Each side of a tracked pool cleaner needs a cover over its wheels, inside the loop of the track. That makes 40,000 a year. Datum: the chassis's side face, at axle height, midway between the axles.

- The wheels turn 148.5 mm ahead and behind. Their rims end 30 mm out, their screw heads 29.6 mm.
- The track's inner face runs at 59.5 mm radius round both wheels. Its teeth stand 3.2 mm inward, up to 29.6 mm out, and its edge lies 42 mm out.
- The chassis has four sockets with a 7 mm bore, at 50 mm ahead and behind and 18 mm above and below. Their mouths are 31.5 mm out.
- Its wall, 2.9 mm thick, has two windows 13.5 mm wide at 80 mm ahead and behind, from 2.9 mm below to 0.8 mm above the datum.

It may stand out 60 mm. It rubs along pool walls and lies in the sun. Dealers must pull it off by hand.

Removal by hand rules out screws. Four pegs, 6.8 mm thick and 10 mm long, locate the cover in the sockets, and two clips hold it in the windows. Each clip is a tongue 12 mm wide whose barb hooks 0.8 mm over the window's edge. From cover to barb it is 34 mm long, so snapping in strains it only about 0.4 %. The barb's back is a ramp, so a firm pull of roughly 20 N a clip frees it.

At the cover's edge the hand finds nothing to pull on: the gap to the belt is only 2 mm, and the rounded rim stands only about 3 mm past the track's edge. So the panel has a finger slot through the middle, 40 mm long and 22 mm high, with rounded edges. It takes two fingertips, which pull about 40 N to free both clips. Behind it 31.5 mm are free down to the chassis. The track's teeth run 45 mm above and below it, and the wheels turn 69 mm beyond its ends.

The outline follows the track with 57.5 mm radius, 2 mm inside the belt. The skirt starts 34 mm out, beyond the belt's teeth, so they run freely behind it. The rounded rim stands about 45 mm out, past the track's edge, and takes the rubbing; the panel in the middle is sunk to 34.5 mm.

It is moulded in ASA, 3 mm thick, for sun and scuffs.

The model, in CadQuery:

```python
"""Side cover."""

import math
import cadquery as cq

LEAST_DRAFT = 0.6
FAR = 260  # beyond every face of the robot
BELT_R = 59.5  # inner face, on the wheels' tips
BELT_T = 3
CLEAT_H = 3
WHEEL_TEETH, RUN_TEETH = 40, 31  # round a wheel, and from axle to axle
BELT_PITCH = 2 * math.pi * (BELT_R + BELT_T / 2) / WHEEL_TEETH
AXLE_Y = RUN_TEETH * BELT_PITCH / 2
AXLE_Z = BELT_R + BELT_T + CLEAT_H
SIDE_X = 155.5  # the chassis's side face, from which the running gear is measured
COVER_LINE = [(57.5, 34), (57.3, 41), (52, 45), (46.5, 44.6), (34, 36.6), (32, 36.4), (30, 34.5)]
COVER_WALL = 3
COVER_FLOOR = COVER_LINE[-1][1] - COVER_WALL
COVER_PEGS = [(y, z) for y in (-50, 50) for z in (-18, 18)]
PEG_D, PEG_L = 7, 10
CLIP_Y, CLIP_W, CLIP_T, CLIP_BARB, CLIP_RAMP = 80, 12, 3.2, 0.9, 55  # the ramp lets go at a pull of about 20 N a clip
PULL_L, PULL_H, PULL_R, PULL_EDGE_R = 40, 22, 8, 1.2  # the slot for two fingertips that pull the cover off
FLOOR_Z = 14


def lean(height, degrees):
    return abs(height) * math.tan(math.radians(degrees))


def section(depth):
    """Half the side cover's cross-section, with rounded corners, drawn in by depth."""
    (rim, _), panel, low = COVER_LINE[0], COVER_LINE[-1][1], COVER_FLOOR - 2 - 2 * depth
    corners = [(rim, low), *COVER_LINE[1:], (-depth, panel), (-depth, low)]
    radii = (None, 4, 9, 6, 2, 1.5, 2, None, None)
    points = [cq.Vector(x, y) for x, y in corners]
    wire = cq.Workplane("YZ", origin=(-AXLE_Y, 0, 0))
    for k, radius in enumerate(radii):
        u = (points[k] - points[k - 1]).normalized()
        v = (points[(k + 1) % len(points)] - points[k]).normalized()
        p = points[k] + cq.Vector(-u.y - v.y, u.x + v.x) * (depth / (1 + u.dot(v)))
        if radius:
            bend = math.atan2(u.cross(v).z, u.dot(v))
            r = max(radius - math.copysign(depth, bend), 0.3)
            reach = r * math.tan(abs(bend) / 2)
            start, end = p - u * reach, p + v * reach
            middle = p + (v - u).normalized() * (r / math.cos(bend / 2) - r)
            wire = wire.lineTo(start.x, start.y).threePointArc((middle.x, middle.y), (end.x, end.y))
        elif k == 0:
            wire = wire.moveTo(p.x, p.y)
        else:
            wire = wire.lineTo(p.x, p.y)
    return wire.close()


def cover_body(depth):
    """The side cover's outside, or what lies depth under it, carried down past its panel."""
    run = section(depth).extrude(2 * AXLE_Y)
    end = section(depth).revolve(180, (0, 0, 0), (0, 1, 0))
    half = run.union(end)
    return half.union(half.rotate((0, 0, 0), (0, 0, 1), 180))


def under_skirt():
    """The room under the side cover's skirt, in which the wheels' rims and the track's teeth run."""
    (crest, _), foot = COVER_LINE[2], COVER_LINE[0][1]
    return (
        cq.Workplane("XY", origin=(0, 0, foot))
        .rect(2 * FAR, 2 * FAR)
        .slot2D(2 * (AXLE_Y + crest), 2 * crest)
        .extrude(-FAR)
    )


def pegs(d, start, end):
    """Rounds of diameter d at start, narrowing by the draft toward end."""
    length = abs(end - start)
    cone = cq.Solid.makeCone(
        d / 2,
        d / 2 - lean(length, LEAST_DRAFT),
        length,
        cq.Vector(0, 0, start),
        cq.Vector(0, 0, math.copysign(1, end - start)),
    )
    return cq.Workplane("XY").pushPoints(COVER_PEGS).eachpoint(lambda loc: cone.moved(loc))


def chassis_inside(z):
    return SIDE_X - 3.4 + lean(z - FLOOR_Z, 0.55)


hold = -(SIDE_X - chassis_inside(AXLE_Z))  # the chassis wall's inner face
root, tip = CLIP_T / 2 - CLIP_BARB, CLIP_T / 2 + 0.1
crest = hold - lean(tip - root, 90 - CLIP_RAMP)
notch = [(root, hold), (root, 0.4), (CLIP_T, 1.5), (CLIP_T, hold - 6), (root - 0.8, hold - 6), (tip, crest - 0.6), (tip, crest)]

cover = cover_body(0).cut(cover_body(COVER_WALL)).cut(under_skirt())
cover = cover.union(pegs(PEG_D - 0.2, COVER_FLOOR, COVER_FLOOR - PEG_L))
cover = cover.cut(pegs(PEG_D - 3.2, COVER_FLOOR - PEG_L, COVER_FLOOR))

clip_l = COVER_FLOOR - (hold - 5)
narrowing = 2 * lean(clip_l, LEAST_DRAFT)
for y in (-CLIP_Y, CLIP_Y):  # clips whose ramp snaps over the edge of a window
    clip = (
        cq.Workplane("XY", origin=(y, 0, COVER_FLOOR))
        .rect(CLIP_W + 0.7, CLIP_T + 0.7)
        .workplane(offset=-clip_l)
        .rect(CLIP_W + 0.7 - narrowing, CLIP_T + 0.7 - narrowing)
        .loft(ruled=True)
    )
    barb = cq.Workplane("YZ", origin=(y - CLIP_W, 0, 0)).polyline(notch).close().extrude(2 * CLIP_W)
    cover = cover.union(clip).cut(barb)

# finger slot, rounded inside and outside; the mould's halves meet between the roundings
slot = (
    cq.Workplane("XY", origin=(0, 0, COVER_FLOOR - 1))
    .rect(PULL_L, PULL_H)
    .extrude(COVER_WALL + 2)
    .edges("|Z")
    .fillet(PULL_R)
)
cover = (
    cover.cut(slot)
    .edges(
        cq.selectors.BoxSelector(
            (-PULL_L / 2 - 0.1, -PULL_H / 2 - 0.1, COVER_FLOOR - 1),
            (PULL_L / 2 + 0.1, PULL_H / 2 + 0.1, COVER_FLOOR + COVER_WALL + 1),
        )
    )
    .edges("not |Z")
    .fillet(PULL_EDGE_R)
)

result = cover
```
